This ring sits on the first segment of a paralysed index finger and guides the cords that open and close it.

Datum: the knuckle's axis, x toward the tip, angles from the finger's back toward the middle finger.

- Finger radius: 12.1 mm at x = 20, 11.2 at 27, 11.1 at 38. The next joint is at x = 43.
- Back: a PTFE guide, 2.5 × 9 mm, centred at x = 27.5, is lashed on with 0.6 mm thread.
- Underside: an eyelet, 3 mm across and 5 long, centred at x = 25, 13.8 mm from the finger's axis.
- The closing cord carries up to 59 N. It turns there by up to about 70° in a pinch and 90° in a fist, pulling the eyelet away with about 68 and 83 N.
- Two elastic strips, 2.2 × 1.2 mm, lead to the next ring: at 48° (x = 20 to 29) and −68° (x = 30.5 to 38.5). A 0.5 mm return cord runs beside the first.
- It must go on over a limp finger and then be drawn snug.
- Ten a year, each to measure.

Every ring fits one finger, so I sinter it from PA12: no tool, no supports, and only the measurements change.

The ring is drawn snug only once it is on, so it stays open on the outer side of the back. A 9 mm wide tab reaches over the finger from the inner block, a band runs underneath to the outer block, and a short cord tie closes the gap. The bands are 0.15 mm under the finger's radius, so they grip.

The eyelet's pull decides the underside. There the band is 7 × 2.4 mm, against 1.3 to 1.5 mm of wall elsewhere, and carries a tunnel with a 3.1 mm seat. I estimate 36 MPa in a pinch and 41 MPa near a fist. That is close to what sintered nylon bears, so it must be tested.

Each side block has a glue slot for its strip and a flared 1.5 mm cord hole. Holes and grooves in the saddle on the back take the guide's lashing.

CAD program (FreeCAD, mm):

```python
"""Index rear ring."""

import math
import FreeCAD as App
import Part
from FreeCAD import Vector

INDEX_GIRTH = ((0, 14.5), (14, 12.8), (27, 11.2), (43, 11), (55, 9.7), (68, 8.6), (78, 7.8), (85, 6.7), (90, 4.6), (92.5, 1.5))  # x, radius
GUIDE_LENGTH = 9
LASH_X = 2.5
LASH_Y = 2.4
LASH_HOLE = 1.4
EYELET_LENGTH = 5
EYELET_SEAT = 3.1
WALL = 1.5
NIP = 0.15
GLUE_GAP = 0.1
CORD_HOLE, EYE_DEPTH = 1.5, 1.65  # a hole takes two cords side by side; its axis lies that deep under a block's top
STRIP, STRIP_LANE, CORD_LANE = (2.2, 1.2), 1.15, 1.5  # a side block holds the strip toward the palm and the cord toward the back
SADDLE_W, SADDLE_H, SADDLE_RIDGE, TIE_ANGLE, TIE_GROOVE = 8, 1.6, (1.8, 2.1), 32, (0.8, 0.4)
SIDE_BLOCK = (6.4, 3.7)
TUNNEL = (8, 4.8)
EYELET_Z = 2.35
INDEX_TABS, TAB_END = ((23, 32), (54, 63)), -23
INDEX_BLOCKS = {"rear inner": (20, 29, 48), "rear outer": (30.5, 38.5, -68), "front inner": (57, 66, 66), "front outer": (50, 60, -72), "cap inner": (73, 83, 72)}
INDEX_LUG, LUG_SIZE = (27, 31.5, 68), (3.2, 2.2)  # beside the rear ring's inner strip
INDEX_BANDS = ((22.5, 27.5), (56, 61))
SOLE, SOLE_START, SOLE_END = (7, 2.4), 13, 250  # width and wall where a band takes the closing cord's pull; its angles past the inner block and from the back


def sind(a):
    return math.sin(math.radians(a))


def cosd(a):
    return math.cos(math.radians(a))


def pos(x, y, z):
    return App.Placement(Vector(x, y, z), App.Rotation())


def placed(place, shape):
    return shape.transformed(place.toMatrix())


def rod(d, start, end):
    way = end - start
    return Part.makeCylinder(d / 2, way.Length, start, way)


def girth(rows, x):
    for (x0, r0), (x1, r1) in zip(rows, rows[1:]):
        if x <= x1:
            break
    return r0 + (r1 - r0) * (x - x0) / (x1 - x0)


def spot(x, angle, radius):
    return Vector(x, radius * sind(angle), radius * cosd(angle))


def on_skin(rows, x0, x1, angle, level=False):
    """The place of a block that lies on a digit from x0 to x1: x along the skin, z out of it."""
    r0, r1 = girth(rows, x0), girth(rows, x1)
    if level:
        r0 = r1 = max(r0, r1)
    a, b = spot(x0, angle, r0), spot(x1, angle, r1)
    along, across = b - a, spot(0, angle + 90, 1)
    return App.Placement((a + b) * 0.5, App.Rotation(along, across, along.cross(across), "XZY"))


def band(rows, x0, x1, a0, a1, wall=WALL, under=0.0):
    """Part of a ring that lies on a digit, a little under its size; it can reach further in by under."""
    inside = [(x, girth(rows, x) - NIP) for x in (x0, *(x for x, _ in rows if x0 + 1 < x < x1 - 1), x1)]
    corners = [spot(x, a1, r - under) for x, r in inside] + [spot(x, a1, r + wall) for x, r in inside[::-1]]
    profile = Part.Face(Part.makePolygon(corners + corners[:1]))
    return profile.revolve(Vector(0, 0, 0), Vector(1, 0, 0), a1 - a0)


def block(place, length, size):
    box = Part.makeBox(length, size[0], size[1] + 0.1, Vector(-length / 2, -size[0] / 2, -0.1))
    top = [e for e in box.Edges if abs(e.CenterOfMass.z - size[1]) < 0.01 and abs(e.CenterOfMass.y) > size[0] / 2 - 0.01]
    return placed(place, box.makeFillet(0.8, top))


def cord_hole(place, length, size):
    """Its mouths are flared, so that the cord meets no edge."""
    r, half = CORD_HOLE / 2, length / 2
    profile = ((-half - 0.6, 0), (-half - 0.6, r + 0.2), (-half - 0.1, r + 0.2), (0.5 - half, r), (half - 0.5, r), (half + 0.1, r + 0.2), (half + 0.6, r + 0.2), (half + 0.6, 0))
    corners = [Vector(x, 0, z) for x, z in profile]
    flared = Part.Face(Part.makePolygon(corners + corners[:1])).revolve(Vector(0, 0, 0), Vector(1, 0, 0), 360)
    return placed(place * pos(0, 0, size[1] - EYE_DEPTH), flared)


def eyelet_at(place):
    """The place of the eyelet in a tunnel, with z toward the fingertip."""
    return place * App.Placement(Vector(-EYELET_LENGTH / 2, 0, EYELET_Z), App.Rotation(Vector(0, 1, 0), 90))


def eyelet_seat(place, reach):
    return placed(eyelet_at(place), rod(EYELET_SEAT, Vector(0, 0, -reach), Vector(0, 0, EYELET_LENGTH + reach)))


def side_seat(rows, x0, x1, angle, level=False, lift=0.0):
    """Place and length of a side block, and which way the palm lies."""
    return on_skin(rows, x0, x1, angle, level) * pos(0, 0, lift), x1 - x0, math.copysign(1, angle)


def cord_lane(place, length, palm):
    return place * pos(0, -palm * CORD_LANE, 0), length


def strip_lane(seat, size=SIDE_BLOCK):
    """Middle and length of the strip's slot in a side block."""
    place, length, palm = seat
    return place * pos(0, palm * STRIP_LANE, size[1] - EYE_DEPTH - 0.1), length


def side_holes(seat, size=SIDE_BLOCK, reach=3.5):
    middle, length = strip_lane(seat, size)
    l, w, h = length + 2 * reach, STRIP[0] + 2 * GLUE_GAP, STRIP[1] + 2 * GLUE_GAP
    slot = Part.makeBox(l, w, h, Vector(-l / 2, -w / 2, -h / 2))
    return [cord_hole(*cord_lane(*seat), size), placed(middle, slot)]


def tie_hole(rows, x, angle):
    return rod(CORD_HOLE, spot(x, angle, girth(rows, x) - 1), spot(x, angle, girth(rows, x) + 3))


def saddle(place):
    return block(place, GUIDE_LENGTH, (SADDLE_W, SADDLE_H))


def lashing_ways(place):
    """Two pairs of holes in a saddle, each joined by a groove on the skin side, and the tie's groove under the guide."""
    ways = Part.makeBox(1.4, SADDLE_W + 3, 2, Vector(-0.7, -(SADDLE_W + 3) / 2, SADDLE_H - 0.7))
    tools = []
    for x in (-LASH_X, LASH_X):
        for y in (-LASH_Y, LASH_Y):
            tools.append(Part.makeCylinder(LASH_HOLE / 2, 8, Vector(x, y, -4)))
        tools.append(Part.makeBox(1, 2 * LASH_Y, 4, Vector(x - 0.5, -LASH_Y, 0.78 - 4)))
    return placed(place, ways.multiFuse(tools).removeSplitter())


INDEX_SADDLES = [on_skin(INDEX_GIRTH, *span, 0) for span in INDEX_TABS]
INDEX_SEATS = {name: side_seat(INDEX_GIRTH, *span, "front" in name, 1.3 * ("cap" in name)) for name, span in INDEX_BLOCKS.items()}
INDEX_TUNNELS = [(on_skin(INDEX_GIRTH, x0, x1, 180), EYELET_LENGTH - 0.4) for x0, x1 in INDEX_BANDS]
k = 0
name = "rear"

rows, (x0, x1), (b0, b1), (o0, _, side) = INDEX_GIRTH, INDEX_TABS[k], INDEX_BANDS[k], INDEX_BLOCKS[f"{name} outer"]
seats = [INDEX_SEATS[f"{name} {which}"] for which in ("inner", "outer")]

# Under the finger the band is wider and thicker, and carries the eyelet's tunnel
taper = [(x, girth(rows, x)) for x in (b0, b1)]
ring = band(rows, b0, b1, 52, 360 + side - 20 * (o0 > b1), WALL - 0.1, under=1)
sole = band(taper, (b0 + b1 - SOLE[0]) / 2, (b0 + b1 + SOLE[0]) / 2, INDEX_BLOCKS[f"{name} inner"][2] + SOLE_START, SOLE_END, SOLE[1], under=2)
# One cone clears the inside of both
c0, c1 = b0 - 3, b1 + 3
finger = Part.makeCone(girth(taper, c0) - NIP, girth(taper, c1) - NIP, c1 - c0, Vector(c0, 0, 0), Vector(1, 0, 0))
ring = ring.fuse(sole).cut(finger)

part = band(rows, x0, x1, TAB_END, 62)
solids = [ring]
if o0 > b1:
    solids.append(band(rows, b1 - 2, o0 + 5, 360 + side - 60, 360 + side - 5, WALL - 0.2))
solids.append(saddle(INDEX_SADDLES[k] * pos(0, 0, 0.02)))
solids.append(block(INDEX_SADDLES[k] * pos(0, -SADDLE_W / 2 - 0.1, 0.3), GUIDE_LENGTH - 0.4, SADDLE_RIDGE))  # a ridge along the free edge
solids += [block(place, length, SIDE_BLOCK) for place, length, _ in seats]
if name == "rear":
    solids.append(block(on_skin(rows, *INDEX_LUG), INDEX_LUG[1] - INDEX_LUG[0], LUG_SIZE))
solids.append(block(*INDEX_TUNNELS[k], TUNNEL))
for solid in solids:
    part = part.fuse(solid)
part = part.removeSplitter()

middle = (x0 + x1) / 2
groove = band([(x, r + WALL - TIE_GROOVE[1]) for x, r in rows], middle - TIE_GROOVE[0] / 2, middle + TIE_GROOVE[0] / 2, 15, TIE_ANGLE - 4, 0.8)
for hole in (eyelet_seat(INDEX_TUNNELS[k][0], 2), *side_holes(seats[0]), *side_holes(seats[1]), lashing_ways(INDEX_SADDLES[k]), tie_hole(rows, middle, TIE_ANGLE - 4), groove):
    part = part.cut(hole)

result = part.removeSplitter()
Part.show(result)
```
